The legs of a 175 kg spraying drone are round tubes, 34 mm outside before they are painted, and each of the four upper ends must be joined to a rail along the body. With the datum on the tube's axis, 65.5 mm below its end, the rail offers a flat fin 7 mm thick. The fin's face is parallel to the axis and 3.5 mm to one side of it, with M6 threads at 100 and 118 mm up. The fin's lower edge crosses the axis 88 mm up, slanted from square by 16° at the front ends and 33° at the rear. A 5.3 mm cross hole goes through the tube at 30 mm, square to that face. The full tank hangs between the legs, and a 1.6 g pull-up drags the rear ends down with up to 0.8 kN each. Mud, fertiliser and washing are daily; plan for 120,000 a year.

Round tube at one end, flat fin at the other: die casting in A380 makes that change of shape in one piece, with a single core for the bore.

The bore is 66 mm deep. It tapers from 35.8 mm at the mouth to about 34.6 mm at the bottom, so the core pulls out. That leaves the tube's end 0.59 mm of room, of which paint 0.06 mm thick on both bore and tube takes 0.24 mm. A core 0.5 mm smaller would leave only 0.09 mm: the tube would jam some 8 mm short and the cross holes miss each other. A gap-filling epoxy paste takes up the slack, 0.35 mm across at the tube's end and 1.56 mm at the mouth, so that the leg doesn't rock. It sets with the cross bolt in and the tongue screwed to the rail, so that all holes line up; from then on the socket stays on its leg. The tube stops 0.5 mm short of the bottom, so the M5 cross bolt takes the load both ways: 800 / (2 × 12.7 mm²) = 31 MPa in shear. Small raised flats give its head and nut a square seat.

Above the bore a 7 mm tongue lies flat on the fin, with two cast 6.9 mm holes. The load is offset by 7 mm from tongue to fin, about 6 N m. Two ribs on the free side, 22 mm apart, stiffen the tongue against that and leave room for the screw heads between them. Only the cross hole is drilled. Paint protects the rest.

The model, in FreeCAD:

```python
"""Leg socket."""

import math
import FreeCAD as App
import Part
from FreeCAD import Vector

SIDES = (1, -1)
DRAFT = 1
LEG_D = 34
SOCKET_DEEP = 66
FITTING_D = 42
TONGUE_BOLTS, TONGUE_T = (100, 118), 7
SEAT_H = 1.1
ALONG_Y = Vector(0, 1, 0)


def tan(degrees):
    return math.tan(math.radians(degrees))


def cone(d, base, along, high, draft=DRAFT):
    return Part.makeCone(d / 2, d / 2 - high * tan(draft), high, base, along)


def span(x0, x1, y0, y1, z):
    corners = [(x1, y0), (x1, y1), (x0, y1), (x0, y0), (x1, y0)]
    return Part.makePolygon([Vector(x, y, z) for x, y in corners])


def tongue_outline(by, z):
    """The outline of the tongue, moved inward."""
    foot, tip, top, radius = 21, 17, TONGUE_BOLTS[1] + 9, 10
    lean = math.atan2(foot - tip, top - SOCKET_DEEP)
    cy = top - radius
    cx = foot - (cy - SOCKET_DEEP) * math.tan(lean) - radius / math.cos(lean)
    r = radius - by
    half = [(foot - by * math.tan(lean) - by / math.cos(lean), SOCKET_DEEP + by)]
    for angle in (lean, (lean + math.pi / 2) / 2, math.pi / 2):
        half.append((cx + r * math.cos(angle), cy + r * math.sin(angle)))
    a, b, c, d = [Vector(x, y, z) for x, y in half]
    e, f, g, h = [Vector(-x, y, z) for x, y in reversed(half)]
    return Part.Wire([
        Part.LineSegment(a, b).toShape(),
        Part.Arc(b, c, d).toShape(),
        Part.LineSegment(d, e).toShape(),
        Part.Arc(e, f, g).toShape(),
        Part.LineSegment(g, h).toShape(),
        Part.LineSegment(h, a).toShape(),
    ])


cast = False

profile = [(0, 0), (FITTING_D / 2, 0), (FITTING_D / 2, 42), (FITTING_D / 2 + 1.5, 44), (FITTING_D / 2 + 1.5, SOCKET_DEEP + 2),
           (FITTING_D / 2 - 2, SOCKET_DEEP + 4), (0, SOCKET_DEEP + 5), (0, 0)]
section = Part.Face(Part.makePolygon([Vector(0, y, r) for r, y in profile]))
socket = section.revolve(Vector(0, 0, 0), ALONG_Y, 360)

# The tongue, drafted both ways from the parting
half = TONGUE_T / 2
by = half * tan(3)
tongue = Part.makeLoft([tongue_outline(by, -half), tongue_outline(0, 0), tongue_outline(by, half)], True, True)
socket = socket.fuse(tongue).removeSplitter()

# Ribs under the tongue
rib = Part.makeLoft([span(-2.3, 2.3, SOCKET_DEEP, TONGUE_BOLTS[1] + 4, -3),
                     span(-1.7, 1.7, SOCKET_DEEP + 0.5, TONGUE_BOLTS[0] + 10, -17)], True, True)
socket = socket.multiFuse([rib.translated(Vector(i * 11, 0, 0)) for i in SIDES]).removeSplitter()

# Flats for a cross bolt and its nut
seats = [cone(13, Vector(0, 30, side * (FITTING_D / 2 - 3.5)), Vector(0, 0, side), 3.5 + SEAT_H, 5) for side in SIDES]
socket = socket.multiFuse(seats).removeSplitter()

# room for paint on bore and tube; epoxy fills the rest
socket = socket.cut(cone(LEG_D + 1.8, Vector(0, 0, 0), ALONG_Y, SOCKET_DEEP, 0.53))
for y in TONGUE_BOLTS:
    socket = socket.cut(cone(6.9, Vector(0, y, -TONGUE_T / 2), Vector(0, 0, 1), TONGUE_T, 2))

if not cast:
    reach = FITTING_D / 2 + SEAT_H + 1
    socket = socket.cut(Part.makeCylinder(5.3 / 2, 2 * reach, Vector(0, 30, -reach)))

result = socket
Part.show(result)
```
